- This part closes the spring end of an oil pump's relief valve and carries the adjusting screw.
- Positions run from the valve body's flat nose face, positive outward.
- Valve body: M20 × 1.5 thread, 26 mm deep; recess 25.4 × 1.5 mm with a 20 × 2 mm O-ring.
- Plunger: 16 mm outside, 13 mm bore, rear end at −27 mm when shut; it must stop after 3 mm.
- Spring: 12 mm outside, 27 mm long at 11.9 bar, solid at about 22 mm. A 12.7 mm disc parts it from the screw.
- Adjusting screw: M10 × 1.5 for 20 mm, then M12. Its tip works from −15.5 mm (11.9 bar) to −6.5 mm (3 bar), with a stop at each end.
- Locknut: bears at +17 mm, around a 17.5 mm O-ring recess.
- Worst push from the plunger is 187 N; oil reaches 80 °C. Yearly need: 1,500.

Every neighbour sits on one axis, so this is a turned part. Hexagon bar, 28 mm across flats, brings its own spanner flats. Free-cutting steel is strong enough: 187 N on the 13 to 16 mm ring that meets the plunger is 187 / 68 = 2.7 MPa.

The nose ends at −24 mm and stops the plunger after 3 mm. At the top setting the spring is then 24 mm long, still clear of solid.

Two counterbores limit the setting. The 13 mm one ends at −6.5 mm, where the spring's disc stops. The 12.3 mm one, from outside, ends at +4.5 mm, where the screw's M12 shoulder stops. Between them remain 11 mm of M10 thread.

A plain collar 1.5 mm long backs the O-ring. Behind it a 2.5 mm undercut gives the threading tool room to run out, so the hexagon seats fully. Its 27.5 mm face overlaps the recess by 1 mm all round. The outer end is flat for the locknut's O-ring.

The part in FreeCAD (millimetres):

```python
"""Bonnet. Its counterbore stops the adjuster, and its tip the plunger, before the spring is solid."""

from math import cos, pi, radians, sin, tan
import FreeCAD as App
import Part
from FreeCAD import Vector

M10 = (10, 1.5, 8.5)
M20 = (20, 1.5, 18.5)
NOSE_X = -55
SEAT_D = 12
SEAT_X = -1
PLUNGER_TIP_D = 10
PLUNGER_FLOOR = 10
SPRING_ROOM_D = 13
SPRING_L = 28
BUTTON_T = 2.5
BONNET_AF, BONNET_HEX_L = 28, 17
BONNET_NOSE_L, BONNET_COLLAR, UNDERCUT_W, UNDERCUT_D = 24, 1.5, 2.5, 17.8
ADJUST_OUT = 8
ADJUST_IN = 1
STEM_L = 20
SHOULDER_ROOM_D = 12.3
TIP_X = SEAT_X + (SEAT_D - PLUNGER_TIP_D) / 2
SPRING_X = TIP_X - PLUNGER_FLOOR
BUTTON_X = SPRING_X - SPRING_L
NUT_X = NOSE_X - BONNET_HEX_L
ADJUSTER_X = BUTTON_X - BUTTON_T
BONNET_ROOM_L = NOSE_X + BONNET_NOSE_L - ADJUSTER_X + ADJUST_OUT
SHOULDER_ROOM_L = ADJUSTER_X - STEM_L + ADJUST_IN - NUT_X


def turned(*outline):
    """A solid of revolution about z; the outline is (diameter, z)."""
    points = [Vector(d / 2, 0, z) for d, z in outline]
    face = Part.Face(Part.makePolygon(points + points[:1]))
    return face.revolve(Vector(0, 0, 0), Vector(0, 0, 1), 360)


def hexagon_chamfer(flats):
    """(diameter, depth) at both ends of the 30 degree chamfer on a hexagon's corners."""
    face, over = flats - 0.5, flats * 1.2
    return [(face, 0), (over, (over - face) / 2 * tan(radians(30)))]


def hexagon(flats, length):
    (face, _), (over, drop) = hexagon_chamfer(flats)
    radius = flats / 2 / cos(pi / 6)
    corners = [Vector(radius * cos(i * pi / 3), radius * sin(i * pi / 3), 0) for i in range(6)]
    prism = Part.Face(Part.makePolygon(corners + corners[:1])).extrude(Vector(0, 0, length))
    return prism.common(
        turned((0, 0), (face, 0), (over, drop), (over, length - drop), (face, length), (0, length))
    )


tip, undercut = -BONNET_NOSE_L, -BONNET_COLLAR - UNDERCUT_W
nose = turned(
    (0, tip),
    (M20[0] - 2, tip),
    (M20[0], tip + 1),
    (M20[0], undercut),
    (UNDERCUT_D, undercut),
    (UNDERCUT_D, -BONNET_COLLAR),
    (M20[0], -BONNET_COLLAR),
    (M20[0], 0),
    (0, 0),
)
bore = turned(
    (0, tip),
    (SPRING_ROOM_D, tip),
    (SPRING_ROOM_D, tip + BONNET_ROOM_L),
    (M10[0], tip + BONNET_ROOM_L),
    (M10[0], BONNET_HEX_L - SHOULDER_ROOM_L),
    (SHOULDER_ROOM_D, BONNET_HEX_L - SHOULDER_ROOM_L),
    (SHOULDER_ROOM_D, BONNET_HEX_L),
    (0, BONNET_HEX_L),
)

result = hexagon(BONNET_AF, BONNET_HEX_L).fuse(nose).cut(bore).removeSplitter()
Part.show(result)
```
